On the driven axle of a mobile robot a gear and a chain sprocket must keep their distance. No clip groove may be cut between them, since the axle's full torque passes there.

- Axle: hexagon, 12.7 mm across flats, up to 550 rpm.
- The facing hubs are 19 mm across, and their ends lie 25.8 mm apart.
- Between them the axle passes a fixed plate through a hole of 23 mm.
- The part carries no torque, only light end thrust.
- It is slid on by hand during assembly.
- Needed: four a year.

With no torque to carry, the part only has to be the right length and turn with the axle. At four a year a PETG print costs little and needs no broach for the hexagon.

It is 25.8 mm long and 19 mm across, the same as the hubs, so that it bears on their ends right out to the rim. That leaves 2 mm all round in the plate's hole. The bore is 12.95 mm across flats. Its 0.25 mm of play lets a printed hexagon slide on the bar, and a small cone at each end helps it start. At the hexagon's corners 2 mm of wall remain, enough for thrust alone.

The model, in CadQuery:

```python
"""Axle spacer."""

import math

import cadquery as cq

TUBE = 25.4
PLATE = 6.35
HEX_PRINTED = 12.95
BEARING_W = 7.95
RACE_D = 19                                 # outside of a bearing's inner ring; the hubs' ends and this spacer share it
PLAY = 0.1                                  # end play of a stack on its shaft
SHIM = 1.5                                  # DIN 988 shims, picked from 1 to 2 in all, leave that play whatever stock and paint add up to
HUB_W = 12.7
RAIL_OUT = 285
RAIL_IN = RAIL_OUT - TUBE
SPROCKET_W = 19
SPROCKET_Y = RAIL_IN - BEARING_W - PLAY - SPROCKET_W
MOTOR_FACE_Y = 229
GEARBOX_GAP = 2 * (HUB_W + BEARING_W - PLATE + SHIM + PLAY)
GEARBOX_IN = MOTOR_FACE_Y - 2 * PLATE - GEARBOX_GAP                 # the inner plate's inner face
GEAR_Y = GEARBOX_IN + BEARING_W + SHIM + PLAY


def hex_bore(across, z0, z1):
    return cq.Workplane("XY", origin=(0, 0, z0)).polygon(6, across / math.cos(math.pi / 6)).extrude(z1 - z0)


def printed_bore(z0, z1, lead=0.8):
    """For the hexagon shaft, with a lead-in at both ends."""
    bore = hex_bore(HEX_PRINTED, z0, z1)
    r = HEX_PRINTED / 2
    for end, way in ((z0, 1), (z1, -1)):
        bore = bore.union(turned([(0, end), (r + lead, end), (r - lead, end + 2 * lead * way), (0, end + 2 * lead * way)]))
    return bore


def turned(profile):
    """Revolves a list of (radius, z) about z."""
    return cq.Workplane("XZ").polyline(profile).close().revolve(360, (0, 0), (0, 1))


length = SPROCKET_Y - GEAR_Y - HUB_W

result = cq.Workplane("XY").circle(RACE_D / 2).extrude(length).cut(printed_bore(0, length))
```
